The hand grip and forearm rest of a training table turn about this post, which stands on a force sensor with a 12 mm pilot bore, 3 mm deep, and four M4 threads on a 34 mm circle. From the sensor's top, two ball bearings of 15 mm bore, with a spacer between them, fill the height from 14 to 114 mm and are clamped by a washer and an M6 screw; the lower inner ring is 19.2 mm across, a 6 mm plate with a 24.5 mm hole turns round the post from 8 mm up, and a 5 × 20 mm hardened pin 10 mm up must reach 17 mm from the axis to end the swing. The patient may lean with 300 N, 200 mm off the axis, while 171 N pushes sideways 92 mm up; a cover with a 51 mm hole passes over the post, sweat and cleaning agents reach it, and 300 are needed a year.

Leaning bends the post most where the bearing journal meets its shoulder: (300 N × 200 mm + 171 N × 78 mm) / 330 mm³ = about 220 MPa. Stainless 420 yields at about 345 MPa when soft, but in that state sweat and cleaning agents rust it, even if it is passivated. The post is therefore made of 17-4 PH stainless bar, aged to H1150, which resists sweat and the usual cleaning agents and yields at about 725 MPa. At the journal's foot, repeated leaning could start a crack in a sharp corner. The foot has a 0.3 mm radius, which the bearing's own corner clears; the peak there is then about 2.7 × 220 MPa = 590 MPa, which soft 420 would not bear for long. 17-4 PH does: each full lean swings the stress by 110 MPa either side of a 110 MPa mean, the radius raises that swing about 2.2 times, and a turned surface bears a swing of about 320 MPa. With 930 MPa tensile strength, 2.2 × 110 / 320 + 110 / 930 = 0.87, which is below 1. The post is round throughout, so it is turned in one piece.

A 46 mm flange, 6 mm thick, spreads the load on the sensor and still passes the cover's hole. Its screws are countersunk to stay clear of the turning plate, and an 11.96 mm spigot centres it.

The stem is 22 mm thick where the pin enters it, and the plate's 24.5 mm hole turns free round it. The pin hole is blind and holds 14 mm of the pin.

An 18.5 mm shoulder touches only the lower inner ring. The journal is 14.98 mm, so the bearings slide on by hand, and it ends 0.2 mm below the upper ring's top. The washer therefore clamps rings and spacer, not the post.

CAD program (build123d, mm):

```python
"""Swivel post, of 17-4 PH stainless bar aged to H1150."""

from build123d import *

HIGH = (Align.CENTER, Align.CENTER, Align.MAX)
PITCH = {3: 0.5, 4: 0.7, 5: 0.8, 6: 1, 8: 1.25, 10: 1.5}
CLEAR = {3: 3.4, 4: 4.5, 5: 5.5, 6: 6.6, 8: 9}
SINK = 2.24  # ISO 10642: head across, in thread diameters
LEAD_IN = 0.5
PRESS = 0.02  # by which the pin's hole is under size
POST_THREAD = 13
PEDESTAL_TOP = 112
SENSOR_H = 18
SENSOR_PCD = 34
SENSOR_PILOT = 12
POST_Z, POST_FLANGE, POST_FLANGE_T, POST_STEM, POST_SHOULDER, POST_JOURNAL = PEDESTAL_TOP + SENSOR_H, 46, 6, 22, 18.5, 14.98
JOURNAL_ROOT = 0.3  # radius at the journal's foot, the most that the bearing's corner clears
LINK_Z = 138
LINK_T = 6
PIN_D, PIN_L, PIN_OUT, PIN_Z = 5, 20, 17, 140  # ends the swivel's swing
PIN_HOLE = POST_STEM / 2 - PIN_OUT + PIN_L + 1
SWIVEL_SPAN = 100
HUB_Z = LINK_Z + LINK_T


def bore(d, depth):
    """A hole below each of the current locations."""
    Cylinder(d / 2, depth, align=HIGH, mode=Mode.SUBTRACT)


def sunk(m, depth):
    """A countersunk clearance hole for ISO 10642."""
    bore(CLEAR[m], depth)
    Cone(CLEAR[m] / 2, SINK * m / 2, (SINK * m - CLEAR[m]) / 2, align=HIGH, mode=Mode.SUBTRACT)


def blind(m, depth):
    """A tapped blind hole, drilled three pitches deeper."""
    bore(m, depth)
    bore(round(m - PITCH[m], 1), depth + 3 * PITCH[m])


def facing(at, way, up=None):
    """A place whose z points along way, and whose y points up if that is given."""
    return Plane(origin=at, z_dir=way, x_dir=Vector(up).cross(Vector(way)) if up else None).location


def post_profile():
    """Radius and height, from the pilot in the sensor to the journal's end."""
    seat = HUB_Z - POST_Z
    top, pilot, journal = seat + SWIVEL_SPAN - 0.2, SENSOR_PILOT / 2 - 0.02, POST_JOURNAL / 2
    return [(pilot - LEAD_IN, -2), (pilot, LEAD_IN - 2), (pilot, 0), (POST_FLANGE / 2, 0), (POST_FLANGE / 2, POST_FLANGE_T), (POST_STEM / 2, POST_FLANGE_T), (POST_STEM / 2, seat - 0.5),
            (POST_SHOULDER / 2, seat - 0.5), (POST_SHOULDER / 2, seat), (journal, seat), (journal, top - LEAD_IN), (journal - LEAD_IN, top)]


def pin_place():
    return facing((0, POST_STEM / 2, PIN_Z - POST_Z), (0, 1, 0))


profile = post_profile()
with BuildPart() as post:
    with BuildSketch(Plane.XZ) as side:
        Polygon((0, profile[0][1]), *profile, (0, profile[-1][1]), align=None)
        fillet([v for v in side.vertices() if abs(v.X - POST_JOURNAL / 2) < 0.01 and v.Y < HUB_Z - POST_Z + 1], JOURNAL_ROOT)
    revolve()
    with Locations((0, 0, profile[-1][1])):
        blind(6, POST_THREAD)
    with Locations((0, 0, POST_FLANGE_T)):
        with PolarLocations(SENSOR_PCD / 2, 4, 45):
            sunk(4, POST_FLANGE_T)
    with Locations(pin_place()):
        bore(PIN_D - PRESS, PIN_HOLE)

result = post.part
```
